- Stiffens the open top of a robot's connector box and gives the lid something flat to seal and screw against.
- The box below is a folded trough of 2 mm sheet, 420 mm wide outside and 155 mm long. A flat 3 mm piece stands at each end, making 161 mm in all. Every top edge is level.
- Above come a foam seal and a 2 mm sheet lid. Rings 12 mm across, one round each M6 lid screw, limit the seal's squeeze. Lid and seal take their screw pattern from this part.
- A circuit board of 80 × 110 mm is fitted and serviced through the opening.
- Weld shop: dust and spatter, up to 45 °C. The lid is opened at service by the customer's fitters.
- Yearly need: 200.

A seal works only on a flat, continuous land, and 2 mm sheet edges offer none. A one-piece ring, laser-cut from 3 mm S235, gives that land. It can be welded to the trough and both end pieces before the box is powder coated.

It measures 161 × 420 mm, flush with the box. The rim is 24 mm wide. With the screws 11 mm from the edge, the 12 mm rings leave 7 mm of unbroken foam on the inside. The opening is then 113 × 372 mm, enough for the board and a hand.

Eight screws sit at ±69.5 mm along the box's length and at ±66 and ±199 mm across its width. No gap between neighbours exceeds 139 mm, which limits how far the thin lid can bow.

Three millimetres is too thin for a durable M6 thread, so the holes are 8.7 mm and take pressed-in clinch nuts.

The part in CadQuery (millimetres):

```python
"""Top frame."""

import cadquery as cq


def corners(x, y):
    return ((x, y), (-x, y), (-x, -y), (x, -y))


FRAME_Y = 210
COVER_T = 3
BOX_LENGTH = 155
BOX_RIM, BOX_INSET = 24, 11  # width of the rim, and the screws' distance from its outer edge
BOX_ROOF = (BOX_LENGTH + 2 * COVER_T, 2 * FRAME_Y)
CLINCH_HOLE = 8.7

w, h = BOX_ROOF
LID_SCREWS = (
    *corners(w / 2 - BOX_INSET, h / 2 - BOX_INSET),
    *corners(w / 2 - BOX_INSET, (h / 2 - BOX_INSET) // 3),
)

opening = (
    cq.Workplane("XY")
    .rect(w - 2 * BOX_RIM, h - 2 * BOX_RIM)
    .extrude(COVER_T)
    .edges("|Z")
    .fillet(3)
)

result = (
    cq.Workplane("XY")
    .rect(w, h)
    .extrude(COVER_T)
    .edges("|Z")
    .fillet(2)
    .cut(opening)
    .faces(">Z")
    .workplane(origin=(0, 0, 0))
    .pushPoints(LID_SCREWS)
    .hole(CLINCH_HOLE)
)
```
